This is the piece between the palm and the thumb's first bending joint in an artificial hand. Take the swing axis as datum, x along the thumb.

It swings 54° on a 4 mm pivot in a frame with an 11.1 mm gap and 7.7 mm of room behind the axis, and must slide 1.7 mm along the pivot to unlock. The frame's stops lie 4.5 mm from the axis: square to x at the side, 20° off square when opposed. A 5 mm round joins them, so that the shoulder can swing past. Three 3 mm dowels stand 1.35 mm proud of one cheek at radius 4.7, at 182°, 236° and 290° from x in the side position; they must lock both positions. A 6 mm spring pushes from the other side.

The cord passes a 7.2 mm sheave on the pivot and a 3.4 mm roller on a 2 mm pin (radius 5.5, 205°), both 2.3 wide. At x = 27, turned 55° from the pivot, a 3 mm dowel carries the next link: tongue 9.4, nose radius 6, shoulders 4.5, −7° to 90°. Its cord roller, 6.1 long, sits on a 2 mm pin at x = 16.6, 1.7 to the palm side. A rubber sleeve is bonded on from x = 6 to 18 and covers that pin's ends. The joint's spring, 10.2 mm across, rests a leg in this part, on the side away from the palm and back to x = 15.5. Knocks: 100 N at x = 64. Ten a year.

Two hinges 55° apart in 27 mm suggest round bar: it can be re-clamped at any roll. I turn 15 mm 7075 with a ball end of 7.5 mm radius, which clears the frame by 0.2 mm, then mill each end at its own angle and anodise it.

The tongue is 9.4 mm thick, leaving the 1.7 mm of slide. Its shoulder has a square part and a slanted part, one for each stop. Four lock holes at 54° spacing serve three dowels, so all three engage in both positions. A knock puts 100·64/(3·4.7) = 450 N on each. The holes are 1.5 mm deep, so the tongue seats on the cheek before the dowels touch bottom.

On the other side a 6.5 mm pocket, 2 mm deep, seats the spring. A 2.5 mm slot through the tail takes sheave and roller; the roller's pin hole is blind, so it stays clear of the lock holes.

The outer fork has a 9.6 mm gap and cheeks up to 2.7 mm thick, and a 6.3 mm groove leads the cord to it. The groove's floor, 5.1 mm from the centre line on the side away from the palm, bears the spring's leg.

CAD program (build123d, mm):

```python
"""Thumb root. A ball-ended tongue that swings in the thumb frame, and a fork rolled toward the fingers."""

from collections import namedtuple
from math import cos, radians, sin, tan
from build123d import *

PRESS, RUN = -0.02, 0.03  # reamer sizes under and over a dowel
GLUE_GAP = 0.05  # a drilled hole over a pin that is set in retaining compound
SIDE_PLAY = 0.1
Hinge = namedtuple("Hinge", "pin tongue slot nose shoulder arm rim arbor coil wire turns legs slant before after")
MIDDLE = Hinge(3, 9.4, 6.3, 6, 4.5, 3.7, 6, 7.6, 5.1, 0.7, 5, (11.5, 11.5), -6, (-9.6, -1), (9.4, -1.1))
THUMB_BASE = MIDDLE._replace(arm=6.4, rim=7, slant=0, before=(-10.4, 1.7), after=(10.5, 0.5))
GUIDE_D = 2
CUTTER_R = 2.1  # inside corners of slots and forks
RAMP_R = 3.2
CHEEK_R = 6
Link = namedtuple("Link", "d length near far flats root opened bent lightening")  # the last: size and places of holes under the sleeve
SWING_REST = 16
SWING_OPPOSED = 54
THUMB_ROLL = 35
ROOT = Link(15, 27, None, THUMB_BASE, 15, 11, -7, 90, None)
ROOT_TONGUE, ROOT_SLOT, ROOT_SLOT_END, ROOT_SHOULDER, ROOT_GROOVE = 9.4, 2.5, 12, 4.5, 7
SWING_PIN = 4
SWING_HEAD = (6.5, 2)
TAIL_AT = (5.5, 205)
TAIL_PIN_END = 2.5
LOCK_D = 3
LOCK_AT = (4.7, 252)
LOCK_HOLE_DEPTH = 1.5
LOCK_PLAY = 0.05
LOCK_POCKET = 2
YOKE_STOP_R = 5
FAR = 60  # a cut that goes right through


def dowel_hole(pin):
    """The reamed hole that holds an m6 dowel. No reamer is under 2, so the cord roller's pin is a push fit, shut in by the rubber sleeve."""
    return max(pin + PRESS, 2)


def polar(r, angle, about=(0, 0)):
    return about[0] + r * cos(radians(angle)), about[1] + r * sin(radians(angle))


def meet(a, b):
    """Where two lines cross; each is the direction of its normal and its distance from the origin."""
    (p, d), (q, e) = (radians(a[0]), a[1]), (radians(b[0]), b[1])
    return (d * sin(q) - e * sin(p)) / sin(q - p), (e * cos(p) - d * cos(q)) / sin(q - p)


def blend(before, corner, after):
    """Start, middle and end of the arc that rounds a corner."""
    here, r = Vector(corner[:2]), corner[2]
    u, v = (Vector(before[:2]) - here).normalized(), (Vector(after[:2]) - here).normalized()
    half = radians(u.get_angle(v)) / 2
    return here + u * (r / tan(half)), here + (u + v).normalized() * (r / sin(half) - r), here + v * (r / tan(half))


def sketch(corners, plane=Plane.XY):
    ends = [blend(corners[i - 1], c, corners[(i + 1) % len(corners)]) if c[2:] and c[2] else (Vector(c[:2]),) for i, c in enumerate(corners)]
    with BuildSketch(plane) as outline:
        with BuildLine():
            for before, here in zip(ends[-1:] + ends, ends):
                if (here[0] - before[-1]).length > 1e-5:
                    Line(before[-1], here[0])
                if len(here) == 3:
                    ThreePointArc(*here)
        make_face()
    return outline.sketch


def box(u0, u1, v0, v1, r=0):
    return [(u0, v0, r), (u1, v0, r), (u1, v1, r), (u0, v1, r)]


def side(y=0):
    """The plane of x and z at y; it looks toward -y."""
    return Plane.XZ.offset(-y)


def far_guide(link):
    return link.length + link.far.before[0], link.far.before[1]


def fork_end(hinge):
    return hinge.nose + CUTTER_R + 0.2


def cheek_outline(link):
    """A fork seen along its pin: the next link's shoulder stops on its end when open, and on its top when bent."""
    s, out = link.far.shoulder, link.d / 2 + 1
    end, top = (link.opened, s), (link.bent, s)
    foot = meet(top, (180, link.root))
    corners = [meet((270, out), end), (*meet(end, top), CHEEK_R), (*foot, RAMP_R), (foot[0] - out + foot[1], out)]
    return [(link.length + c[0], *c[1:]) for c in corners]


LOCK_HOLES = [polar(LOCK_AT[0], LOCK_AT[1] - SWING_REST + k * SWING_OPPOSED) for k in (-2, -1, 0, 1)]
SWING_FRAME = Rot(THUMB_ROLL - 90, 0, 0)  # in the root: y along the swing pin


def root_flat():
    """A flat of the root's tongue. The square part of its shoulder stops the thumb at the side, the slanted part stops it opposed."""
    square, slanted, out = (0, ROOT_SHOULDER), (90 - SWING_REST - SWING_OPPOSED, ROOT_SHOULDER), ROOT.d
    return [(-FAR, -out), (ROOT_SHOULDER, -out), (*meet(square, slanted), YOKE_STOP_R - 1), meet(slanted, (90, out)), (-FAR, out)]


r, far, gap = ROOT.d / 2, ROOT.far, ROOT.far.tongue / 2 + SIDE_PLAY
across, upright = Plane(SWING_FRAME * side().location), Plane(SWING_FRAME)
with BuildPart() as part:
    revolve(sketch([(-r, 0), (FAR, 0), (FAR, r), (-r, r, r)]), Axis.X)
    extrude(sketch([(-FAR, FAR), (-FAR, -FAR)] + cheek_outline(ROOT), side()), FAR, both=True, mode=Mode.INTERSECT)
    extrude(sketch(box(ROOT.length - fork_end(far), FAR, -gap, gap, CUTTER_R)), FAR, both=True, mode=Mode.SUBTRACT)
    extrude(sketch(box(ROOT_GROOVE, FAR, -far.slot / 2, far.slot / 2, CUTTER_R), Plane.XY.offset(-far.coil)), FAR, mode=Mode.SUBTRACT)
    with BuildSketch(side()):
        with Locations(far_guide(ROOT)):
            Circle(dowel_hole(GUIDE_D) / 2)
        with Locations((ROOT.length, 0)):
            Circle(dowel_hole(far.pin) / 2)
    extrude(amount=FAR, both=True, mode=Mode.SUBTRACT)
    for way in (1, -1):
        extrude(sketch(root_flat(), across.offset(way * ROOT_TONGUE / 2)), way * FAR, mode=Mode.SUBTRACT)
    extrude(sketch(box(-FAR, ROOT_SLOT_END, -ROOT_SLOT / 2, ROOT_SLOT / 2), upright), FAR, both=True, mode=Mode.SUBTRACT)
    with BuildSketch(across):
        Circle((SWING_PIN + RUN) / 2)
    extrude(amount=FAR, both=True, mode=Mode.SUBTRACT)
    with BuildSketch(across.offset(-ROOT_TONGUE / 2)):
        with Locations(*LOCK_HOLES):
            Circle((LOCK_D + LOCK_PLAY) / 2)
    extrude(amount=LOCK_HOLE_DEPTH, mode=Mode.SUBTRACT)
    with BuildSketch(across.offset(-TAIL_PIN_END)):
        with Locations(polar(*TAIL_AT)):
            Circle((GUIDE_D + GLUE_GAP) / 2)
    extrude(amount=FAR, mode=Mode.SUBTRACT)
    with BuildSketch(across.offset(ROOT_TONGUE / 2)):
        Circle(SWING_HEAD[0] / 2)
    extrude(amount=-LOCK_POCKET, mode=Mode.SUBTRACT)

result = part.part
```
